Each finger of a prosthetic hand is pulled by a slider on a screw. Design the housing that guides the slider and passes the screw's pull to the palm frame. 600 a year.

Datum: rear end z = 0, front z = 45, where the finger is.
- The frame has two walls: one with a 12 mm bore from z 0 to 5, and one with an 11 mm bore from z 41 to 45. Between them is open room. A plate closes the rear.
- A 2 mm dowel in the frame at z 43, on the -y side, sets the angle.
- The slider is 8 mm across with an 8.8 mm head, 1.5 long, at its tail. The head's front face must stop at z 30 and travels 21.8 mm back.
- A 3 mm key pin at z 36.2, from -y, enters the slider's keyway.
- A bearing cup, 9.95 mm across, goes in from the rear and pushes forward at z 6.4 with up to 650 N.
- With the slider back, a link's joint lies in the front mouth and needs more room than the slider.

All the working faces are round and coaxial, so the part is turned, from both ends. The outside is 11.98 mm, stepping to a 10.98 mm spigot at z 41. That shoulder carries the 650 N into the frame at about 37 MPa.

The bore steps down from the rear. 10 mm takes the cup, which bears on a ledge at z 6.4 with about 46 MPa. 9 mm lets the slider's head travel. At z 30 the bore narrows to 8.05 mm, which guides the slider and stops its head. The last 2.5 mm flares to 9.6 mm for the link's joint.

The wall is only 1 mm thick round the cup, but the pull runs forward from the ledge and doesn't load it. Between ledge and shoulder the tube bears about 13 MPa. I use 7075-T6, which yields at about 500 MPa; 6061-T6, at about 275 MPa, would hold too. Hard anodising gives the steel slider a surface that wears slowly.

All sizes here hold after anodising. A coat 0.03 mm thick grows about 0.015 mm on each face, so the outsides are first turned 0.03 mm smaller, and the bores and the notch cut 0.03 mm wider. Otherwise the outside would come to 12.01 mm and not enter its 12 mm bore. The key pin's hole is plugged in the bath, so that it stays as reamed.

A notch 2.05 mm wide in the front end fits the dowel. The key pin's hole is reamed to 2.98 mm for a press fit, in a jig that locates in the notch, so key and dowel agree.

The part in FreeCAD (millimetres):

```python
"""Guide tube. Its origin lies in its rear face. The step in its bore stops the slider when the finger is open, and its flared mouth takes the link's joint when the finger is shut."""

import math
import FreeCAD as App
import Part
from FreeCAD import Vector

KNUCKLE_RANGE = 90
CONNECTING = (12.5, 9)  # the pin that joins the link to the finger, from the knuckle's pivot, with the finger straight
PIN_D = 2
TIGHT, SLIP, FREE = 0.02, 0.02, 0.05  # what a pressed, a pushed-in and a running pin's hole differ from the pin
CLEVIS_LENGTH = 13
SCREW_Y = 12
COLLAR_LENGTH = 1
END_PLAY = 0.1
THRUST_BEARING = (3, 8, 3.5)
TUBE_FRONT = -13
FRONT_WALL_BACK = -17
GEAR_WALL_BACK = -58
TUBE_D, TUBE_SPIGOT_D, TUBE_BORE, TUBE_MOUTH, TUBE_DOWEL_X = 12, 11, 9, (9.6, 2.5), -15
CUP_D = 10
CUP_WEB = 1.2
SCREW_BUSH_FLANGE = 0.6
SLIDER_D = 8
TAIL_LENGTH = 1.5
KEY_D = 3
KEY_X = -21.8


def turned(point, angle):
    c, s = math.cos(math.radians(angle)), math.sin(math.radians(angle))
    return (point[0] * c - point[1] * s, point[0] * s + point[1] * c)


def slider_pin(angle):
    """Where the slider's pin stands when the knuckle is bent by an angle."""
    x, y = turned(CONNECTING, angle)
    return x - math.sqrt(CLEVIS_LENGTH**2 - (y - SCREW_Y) ** 2)


SLIDER_OPEN = slider_pin(0)
STROKE = SLIDER_OPEN - slider_pin(KNUCKLE_RANGE)
COLLAR_X = GEAR_WALL_BACK + SCREW_BUSH_FLANGE + END_PLAY
CUP_FRONT = COLLAR_X + COLLAR_LENGTH + THRUST_BEARING[2] + CUP_WEB
SLIDER_LENGTH = round(SLIDER_OPEN - STROKE - CUP_FRONT - 0.3, 1)
OPEN_STOP = SLIDER_OPEN - SLIDER_LENGTH + TAIL_LENGTH


def section_of(profile):
    """The half section of a turned piece from its corners (radius, z)."""
    points = [Vector(r, 0, z) for r, z in profile]
    return Part.Face(Part.makePolygon(points + points[:1]))


TUBE_LENGTH = TUBE_FRONT - GEAR_WALL_BACK
TUBE_NOTCH = TUBE_DOWEL_X - GEAR_WALL_BACK - 0.5


def tube_outside():
    """From the front. Its shoulder passes the screw's pull to the chassis, close behind the knuckle."""
    spigot, r, shoulder = (TUBE_SPIGOT_D - SLIP) / 2, (TUBE_D - SLIP) / 2, FRONT_WALL_BACK - GEAR_WALL_BACK
    return [(spigot - 0.4, TUBE_LENGTH), (spigot, TUBE_LENGTH - 0.4), (spigot, shoulder), (r, shoulder), (r, 0)]


bore, seat, stop = (SLIDER_D + FREE) / 2, CUP_FRONT - GEAR_WALL_BACK, OPEN_STOP - GEAR_WALL_BACK
tube = section_of([*tube_outside(), (CUP_D / 2 + 0.3, 0), (CUP_D / 2, 0.3), (CUP_D / 2, seat), (TUBE_BORE / 2, seat), (TUBE_BORE / 2, stop), (bore, stop),
                   (bore, TUBE_LENGTH - TUBE_MOUTH[1]), (TUBE_MOUTH[0] / 2, TUBE_LENGTH)]).revolve(Vector(0, 0, 0), Vector(0, 0, 1), 360)

# notch for the dowel that clocks it
r = (PIN_D + FREE) / 2
left, right = Vector(-r, 0, TUBE_NOTCH), Vector(r, 0, TUBE_NOTCH)
end = Part.Arc(left, Vector(0, 0, TUBE_NOTCH - r), right).toShape()
sides = Part.makePolygon([right, Vector(r, 0, TUBE_LENGTH + 1), Vector(-r, 0, TUBE_LENGTH + 1), left])
notch = Part.Face(Part.Wire([end, *sides.Edges])).extrude(Vector(0, -TUBE_D, 0))
tube = tube.cut(notch)

key_hole = Part.makeCylinder((KEY_D - TIGHT) / 2, 3.5, Vector(0, -TUBE_D / 2, KEY_X - GEAR_WALL_BACK), Vector(0, 1, 0))
tube = tube.cut(key_hole)

result = tube
Part.show(result)
```
